A round 5.5 mm cable leaves a window-cleaning robot at right angles to its face and is then pulled sideways in any direction, with up to 5 N in work and up to 46 N while a fall is braked. This sleeve must keep the cable from kinking or chafing at the exit and keep spray out; the cable's axial pull is taken elsewhere. From the outer face of the robot's cover as datum, the cable passes inward through an 8.2 mm hole in a 2 mm floor. Outward, a cap's underside lies at 11 mm, and its roof is 2 mm thick with an 8.6 mm hole. Between floor and cap, two screw pillars leave 11.8 mm of width. One is fitted to each robot, 30,000 a year, for use outdoors.

The sleeve has to bend with the cable and not cut it, so it is moulded in TPU, which is flexible and wears well.

Its collar is 10.8 mm across and 11.3 mm high, and the cap squeezes it into the 11 mm above the floor. It cannot slide either way and needs no fastener. Below it an 8 mm spigot reaches 3 mm inward and lines the hole in the floor. Above it a nose passes through the cap and stands 28 mm proud.

The nose tapers from 8.4 to 7.8 mm, and the bore opens by 0.7 mm over the sleeve's whole length. The wall thins towards the end and yields there first, and 28 mm of nose, five cable diameters as is usual for cord guards, spreads the bend: a right-angled turn within it has a mean radius of 28 / (π / 2) = 17.8 mm. With 3 mm of nose it would be 3 / (π / 2) = 1.9 mm, and the cable would kink and chafe at the rim. The bore's outer rim is rounded by 0.5 mm. At 46 N the bend draws tighter at the cap, and the nose presses on the cap's edge with 46 / (8.4 × 2) = 2.7 MPa.

The bore starts at 5.2 mm, 0.3 mm under the cable's own size, and grips it over the first 44 × 0.3 / 0.7 = 19 mm, through spigot and collar. This keeps spray out: even a cable 0.2 mm under size is squeezed by 0.1 mm at the inner end, where a bore of 5.5 mm would leave it a gap of 0.1 mm all round. The collar is 0.3 mm higher than its space, so the cap presses it onto the floor and closes that way too. The cable is drawn in wet with soapy water. The mould parts under the collar, and all outer faces taper away from there.

The model, in CadQuery, shows the sleeve free, before cap and cable squeeze it:

```python
"""Strain relief.

z runs outward along the cable; the outer face of the cover, from which the brief measures, is at z = SKIRT.
"""

import cadquery as cq

WALL = 2
TETHER_D = 5.5
RIM = 58
SKIRT = 61
FACE = 74


def spun(*profile):
    """A profile of (radius, z) revolved about z."""
    return cq.Workplane("XZ").polyline(profile).close().revolve(360, (0, 0), (0, 1))


def make_strain_relief():
    """Drawn free: the cap squeezes its collar by 0.3 mm, and the cable is 0.3 mm thicker than the bore's inner end."""
    bore, top, end = TETHER_D / 2, FACE - WALL + 0.3, FACE + 28  # the nose spreads the bend over five cable diameters
    body = spun((bore - 0.15, RIM), (3.9, RIM), (4, SKIRT), (5.4, SKIRT), (5.3, top), (4.2, top), (3.9, end), (bore + 0.2, end))
    return body.faces(">Z").edges(cq.selectors.RadiusNthSelector(0)).fillet(0.5)


result = make_strain_relief()
```
